- Covers one side of an underwater drone and holds three lights at its nose. Port and starboard each need one: 4,000 a year.
- Datum: x from the drone's centre plane, y aft from the finished nose, z from mid height.
- Closes on a flat flange at x = 87.3 at the nose, opening 1° aft. The outer face stays within x = 102.5.
- The finished outline is 410 x 86 mm; a soft bumper moulded round the rim takes the outer 4.3 mm and must not pull off.
- Lenses lie along y at x = 92.5, z = 0 and ±8.2. Their steps seat at y = 5.2; bodies are 5.5 across, pilots 3.9.
- A light board, 9.4 x 31 x 1.6, stands behind them with its front at y = 9.8, and stays dry.
- The flange has flooding holes at y = 348 and an air notch at y = 240 to 244, so the rest may flood.
- Depth 100 m (1 MPa), knocks, sunlight.

Only the lights need to be dry, so I close off a small cell at the nose and let the rest flood. Aft of the cell, pressure is equal on both faces and the cover carries no depth load.

The plate is bonded to the flange, and the cell ends at a 2.6 mm wall at y = 31 that reaches this bond face. Ahead of it the 3.5 mm face spans 22 mm: 0.5 x 1 x (22/3.5)² = 20 MPa, about a third of polycarbonate's yield. Seven cross ribs, 1.5 mm thick, stiffen the flooded part. They stop 2 mm short of the bond face, so water and air pass beneath them.

The plate is injection moulded, with a slide from the nose for the stepped lens seats. A 1.9 mm slot in two short ribs locates the board. Along the bond face a bead stands about 1 mm proud of the rim, for the bumper to grip.

Everything is symmetrical about mid height, so turning the plate over makes the other side, and one mould is enough.

CAD program (FreeCAD, mm):

```python
"""Side plate. A ribbed cover that floods behind its dry light cell; one moulding serves both sides."""

import math
import FreeCAD as App
import Part
from FreeCAD import Vector

MID = 43  # half the finished height; the plate's middle is z = 0
DRAFT = 0.6
PLATE_CURVE = [(0, 0), (0, 9), (2, 25), (11.5, 35.4), (35, 41.8), (85, 43.6), (170, 42), (260, 38.6), (340, 32.2), (388, 23.5), (410, 11), (410, 0)]
LENGTH, WIDTH, HEIGHT = 410, 205, 86
INNER_X, FLARE = 84, 1  # the inner face of the hull's flange: x at the nose, and the angle at which it opens aft
BOW = 1.6  # the plate's outer face falls off by this toward both ends
LIP = 4.3
FLANGE, PLATE_WALL = 3.3, 3.5
PLATE_RIB, PLATE_RIB_Z, BEAD = 1.5, 11.5, 1.2
LIGHT_X = 92.5
LIGHT_PITCH = 8.2
LENS_D = 5.6
LENS_SEAT_Y, LENS_PILOT, LIGHT_BOARD_Y = 5.2, 4, 9.8
LIGHT_BOARD = (9.4, 31)
CELL = 23
WALL_Y = [31 + CELL * k for k in range(15)]
BOARD_THICK = 1.6


def tan(angle):
    return math.tan(math.radians(angle))


def smooth(points):
    """The cubic curve of these control points."""
    spans = len(points) - 3
    curve = Part.BSplineCurve()
    curve.buildFromPolesMultsKnots(points, [4] + [1] * (spans - 1) + [4], list(range(spans + 1)), False, 3)
    return curve.toShape()


def moved_in(points, distance):
    """Control points of a parallel curve, to the right of this one."""
    moved = []
    for k, point in enumerate(points):
        here = Vector(*point, 0)
        before = here - Vector(*points[max(k - 1, 0)], 0)
        after = Vector(*points[min(k + 1, len(points) - 1)], 0) - here
        if before.Length == 0:
            before = Vector(after)
        if after.Length == 0:
            after = Vector(before)
        before.normalize()
        after.normalize()
        along = (before + after) * (1 / (1 + before.dot(after)))
        moved.append((point[0] + distance * along.y, point[1] - distance * along.x))
    return moved


def tapered(ys, zs, start, end):
    """A block between two x, which has these limits in y and z at the first and grows toward the second."""
    (y0, y1), (z0, z1) = sorted(ys), sorted(zs)
    sections = []
    for x, more in ((start, 0), (end, abs(end - start) * tan(DRAFT))):
        corners = [
            Vector(x, y0 - more, z0 - more),
            Vector(x, y1 + more, z0 - more),
            Vector(x, y1 + more, z1 + more),
            Vector(x, y0 - more, z1 + more),
        ]
        sections.append(Part.makePolygon(corners + corners[:1]))
    return Part.makeLoft(sections, True, True)


LIGHTS_Z = (-LIGHT_PITCH, 0, LIGHT_PITCH)


def inner_x(y):
    return INNER_X + y * tan(FLARE)


def outer_x(y):
    return WIDTH / 2 - BOW * (2 * y / LENGTH - 1) ** 2


def plate_outline(inset, x_at):
    """The side plate's outline, moved in by inset; x_at gives its x at each y."""
    half = moved_in(PLATE_CURVE, inset)
    return Part.Wire([smooth([Vector(x_at(y), y, way * high) for y, high in half[::way]]) for way in (1, -1)])


def glue_x(more=0.0):
    """The plane in which side plate and hull are bonded."""
    return lambda y: inner_x(y) + FLANGE + more


def inside_of_face(less):
    """All that lies this far or further inside the plate's bowed outer face."""
    ends = [Vector(outer_x(y) - less, y, -HEIGHT) for y in (-5, LENGTH / 2, LENGTH + 5)]
    bow = Part.Arc(*ends).toShape()
    back = Part.makePolygon([ends[-1], Vector(70, LENGTH + 5, -HEIGHT), Vector(70, -5, -HEIGHT), ends[0]])
    return Part.Face(Part.Wire([bow] + back.Edges)).extrude(Vector(0, 0, 2 * HEIGHT))


def lens_seat(z):
    """The stepped hole for the lens of the light at this height."""
    aft = Vector(0, 1, 0)
    seat = Part.makeCone(LENS_D / 2 + 0.1, LENS_D / 2 + 0.05, LENS_SEAT_Y - 2, Vector(LIGHT_X, 2, z), aft)
    pilot = Part.makeCone(LENS_PILOT / 2 + 0.08, LENS_PILOT / 2 + 0.03, 9 - LENS_SEAT_Y, Vector(LIGHT_X, LENS_SEAT_Y, z), aft)
    return seat.fuse(pilot)


def plate_blank():
    """The side plate before it is hollowed, with the bead that keys the bumper on."""
    blank = Part.makeLoft([plate_outline(LIP - BEAD, glue_x()), plate_outline(LIP - BEAD + 0.1, glue_x(1.6)), plate_outline(LIP - 0.15, glue_x(1.7)),
                           plate_outline(LIP + 0.15, lambda y: WIDTH / 2 + 2)], True, True)
    return blank.common(inside_of_face(0))


root = WIDTH / 2
deep, board_end = glue_x(-2)(0), LIGHT_BOARD_Y + BOARD_THICK
ribs = [tapered((y - PLATE_RIB / 2, y + PLATE_RIB / 2), (-MID, MID), glue_x(2)(y), root) for y in WALL_Y[2::2]]
ribs += [tapered((WALL_Y[0], WALL_Y[-1]), (way * PLATE_RIB_Z, way * (PLATE_RIB_Z + PLATE_RIB)), root - 7, root) for way in (1, -1)]
ribs += [tapered((6, board_end + 3), (way * 13.4, way * (13.4 + PLATE_RIB)), deep, root) for way in (1, -1)]
ribs.append(tapered((WALL_Y[0] - 1.3, WALL_Y[0] + 1.3), (-MID, MID), deep, root))
ribs = ribs[0].multiFuse(ribs[1:]).removeSplitter()
ribs = ribs.cut(tapered((LIGHT_BOARD_Y - 0.05, board_end + 0.25), (-16, 16), LIGHT_X + LIGHT_BOARD[0] / 2, deep - 1))

hollow = Part.makeLoft([plate_outline(LIP + PLATE_WALL - 0.2, glue_x(-1)), plate_outline(LIP + PLATE_WALL + 0.1, lambda y: WIDTH / 2)], True, True)
hollow = hollow.common(inside_of_face(PLATE_WALL)).cut(ribs)

plate = plate_blank().cut(hollow)
for z in LIGHTS_Z:
    plate = plate.cut(lens_seat(z))

result = plate
Part.show(result)
```
